A welded steel hull is open at the top. This part ties its walls together there and carries the removable hoods. Datum: hull centreline, y forward, z = 0 at the walls' top edges.

- Outer wall faces: sides x = ±490 (5 thick), rear y = -615 (10 thick), front y = 690 (5 thick).
- M6 screws hold hoods and trays at x = ±499, y = -520, -280, -40, 60, 300, 500 and 660. They reach 6 below the sheets.
- Tray walls stand at x = ±510.
- An equipment rack 900 wide, from y = -589 to 70, must lift out upward.
- The front hood's bevelled corners come down along x + y = 1,035, and likewise on the left.
- Four lifting lugs, 15 thick, come up outside the walls at y = -560 and 600. Each may pull 12 kN upward.
- Dry hall; 60 a year.

One S235 plate, laser-cut as a frame, closes the hull's top without joints at the corners. The offcut from the opening is large enough for smaller parts.

It is 1,014 wide, so it overhangs each side wall by 17. That gives the lugs an edge to be welded under, and puts the screws outside the wall, where their ends run free. It still clears the tray walls by 3.

The thickness is 6, which gives the M6 threads one diameter of grip. They are drilled and tapped after welding, so that weld shrinkage doesn't move them.

The opening is 910 wide and starts at y = -593, which leaves the rack 5 at each side and 4 at the rear. Its front corners are cut at 45 degrees, 130 each way. A square corner would leave a gap under the hood's bevel; the cut leaves about 35 of plate inside that line.

The model, in FreeCAD:

```python
"""Deck."""

import FreeCAD as App
import Part
from FreeCAD import Vector

HULL_REAR = -615
HULL_FRONT = 690
DECK_T, DECK_HALF, DECK_OPEN = 6, 507, 455
DECK_SCREW_X = 499
DECK_SCREW_YS, TRAY_SCREW_Y = (-520, -280, -40, 60, 300, 500), 660


def prism(corners, z0, z1):
    """Extrudes an outline from z0 to z1 of the frame."""
    points = [Vector(x, y, z0) for x, y in corners]
    face = Part.Face(Part.makePolygon(points + points[:1]))
    return face.extrude(Vector(0, 0, z1 - z0))


def block(x0, x1, y0, y1, z0, z1):
    return Part.makeBox(x1 - x0, y1 - y0, z1 - z0, Vector(x0, y0, z0))


def holes(diameter, z0, z1, spots):
    return [Part.makeCylinder(diameter / 2, z1 - z0, Vector(x, y, z0)) for x, y in spots]


def deck_screws(ys=DECK_SCREW_YS):
    return [(s * DECK_SCREW_X, y) for s in (-1, 1) for y in ys]


deck = block(-DECK_HALF, DECK_HALF, HULL_REAR, HULL_FRONT, 0, DECK_T)
front, corner = HULL_FRONT - 30, 130
opening = prism([(-DECK_OPEN, HULL_REAR + 22), (DECK_OPEN, HULL_REAR + 22), (DECK_OPEN, front - corner), (DECK_OPEN - corner, front), (corner - DECK_OPEN, front), (-DECK_OPEN, front - corner)], 0, DECK_T)
# round the two upright edges at the rear of the opening
rear_edges = [e for e in opening.Edges if abs(e.Length - DECK_T) < 1e-4 and e.CenterOfMass.y < HULL_REAR + 23]
opening = opening.makeFillet(10, rear_edges)
deck = deck.cut(opening)
deck = deck.cut(holes(6, 0, DECK_T, deck_screws() + deck_screws([TRAY_SCREW_Y])))

result = deck
Part.show(result)
```
